The sealing window of a vacuum oven floats on its door, held at its four cut-off corners. A spring at each corner lays it on the gasket, then the atmosphere presses it about 1 mm further. This part joins one corner to its spring and guide screw.

- Depths are from the door's back plate, toward the oven.
- The glass with its 1 mm silicone pads lies from 4.9 to 19.6 mm. The pads lap 6 mm onto both faces.
- The screw's axis is 9 mm outside the glass's cut edge, which also has a 1 mm pad.
- Screw: 6 mm shoulder from 1 to 17 mm, then a head 10 mm in diameter and 4.5 mm high.
- Spring: 12 mm outside, standing on the plate, 11 mm long when it gives 33.5 N.
- Travel: at least 2.5 mm each way.
- The 6 kg pane may hang on two corners, about 41 N each.
- The cabinet's front is at 28.6 mm.
- Up to 250 °C; 3,200 a year.

Everything here is arranged round one screw, so the part is a turned spool. Stainless 304 stands the heat and cleaning without a coating.

Two cheeks, 30 mm across and 2 mm thick, grip the glass in a groove 14.7 mm wide, which is the pane plus its pads. The root is 16 mm in diameter, so it rests on the edge pad, 8 mm from the axis, and the cheeks lap the faces by 6 mm. The groove is open all round, and the spool slides onto the corner from outside.

Inside, a 3 mm web takes the forces. The spring sits in a 13 mm bore on one side, and the screw head has an 11 mm bore on the other. With the spring at 11 mm, the web is 3 mm short of the head, so the pane can follow its gasket. Outward, the cheek meets the back plate after 2.9 mm.

The web's bore is 6.8 mm, and 0.4 mm round the shoulder lets the spool tip a little as the glass settles flat.

The model, in OpenSCAD:

```openscad
// Pane spool. Grips a corner of the pane and floats on a shoulder screw.
// z = 0 is the face toward the door's back plate, 2.9 mm off it with the spring at 11 mm; z points toward the oven.

$fn = 96;

EDGE = 0.5;
PAN_T = 1.2;
DOOR_ROOM = 27;
DOOR_Y = -58;
DOOR_D = DOOR_ROOM + 2 * PAN_T;
PANE_T = 12.7;
PANE_Y = -10;
EDGE_PAD_T = 1;
SPOOL_D = 30;
SPOOL_ROOT_D = 16;
SPOOL_CHEEK = 2;
SPOOL_WEB = 3;
SPOOL_BORES = [13, 6.8, 11];
SPRING_L = 11;
PANE_STAND = PANE_Y - PANE_T - (DOOR_Y + DOOR_D);
PANE_OUT = PANE_STAND - EDGE_PAD_T - SPOOL_CHEEK;

rim = SPOOL_D / 2;
root = SPOOL_ROOT_D / 2;
length = PANE_T + 2 * (EDGE_PAD_T + SPOOL_CHEEK);
web = SPRING_L - PANE_OUT;
spring = SPOOL_BORES[0] / 2;
bore = SPOOL_BORES[1] / 2;
head = SPOOL_BORES[2] / 2;

// The half section (r, z).
cheek = [[rim - EDGE, 0], [rim, EDGE], [rim, SPOOL_CHEEK], [root, SPOOL_CHEEK]];
inside = [
    [head, length], [head, web + SPOOL_WEB], [bore, web + SPOOL_WEB],
    [bore, web], [spring, web], [spring, 0]
];

rotate_extrude()
    polygon(concat(
        cheek,
        [for (i = [3:-1:0]) [cheek[i][0], length - cheek[i][1]]],
        inside
    ));
```
